Where a drive shaft leaves our flameproof hull, a narrow gap round it must cool any flame that tries to get out. Design the fixed part that forms this gap; two per robot, 300 a year.

It sits in a steel housing with an 80 mm bore, between two 6208 bearings whose facing sides are 44 apart. It may touch their outer rings, which start at a diameter of 70, but not the seals or inner rings. The shaft is 47.72 in diameter there and turns at up to 180 rpm; it has a 0.5 chamfer next to each bearing and 0.3 of end play. The standard allows 0.3 mm of play on diameter if the gap is at least 40 long.

It must stay put without screws, and must not damage the shaft if they ever touch.

If the shaft ever touches this part, the part should wear and not the shaft, and neither should seize. Phosphor bronze on a steel shaft does that. It is turned from tube.

The outside is 80.04, a light press fit in the housing, which holds it without screws. The bore is 48, which gives 0.28 of play. Pressing closes it to about 0.25, under the 0.3 allowed.

The sleeve is 43.5 long, so it leaves 0.5 between the bearings and cannot jam them. Both ends are set back by 0.5 inside a diameter of 70, so only the outer rings can touch it and the seals run free. The bore is then 42.5 long and clear of the shaft's chamfers. End play leaves 42.2 of working gap, 2 more than needed.

Chamfers of 0.5 on the outside lead it into the housing.

The part in CadQuery (millimetres):

```python
"""Flame sleeve."""

import cadquery as cq

LEAD = 0.5  # lead-in chamfers
B6208 = (40, 80, 18)
SHOULDER_D = 70
SLEEVE_L = 43.5
SLEEVE_RELIEF = 0.5
JOURNAL_D = 48
SLEEVE_GRIP = 0.04

d = B6208[1] + SLEEVE_GRIP
sleeve = (
    cq.Workplane("XY")
    .circle(d / 2)
    .extrude(SLEEVE_L)
    .edges("%CIRCLE")
    .chamfer(LEAD)
    .faces("<Z")
    .workplane()
    .hole(SHOULDER_D, SLEEVE_RELIEF)
    .faces(">Z")
    .workplane()
    .cboreHole(JOURNAL_D, SHOULDER_D, SLEEVE_RELIEF)
)

result = sleeve
```
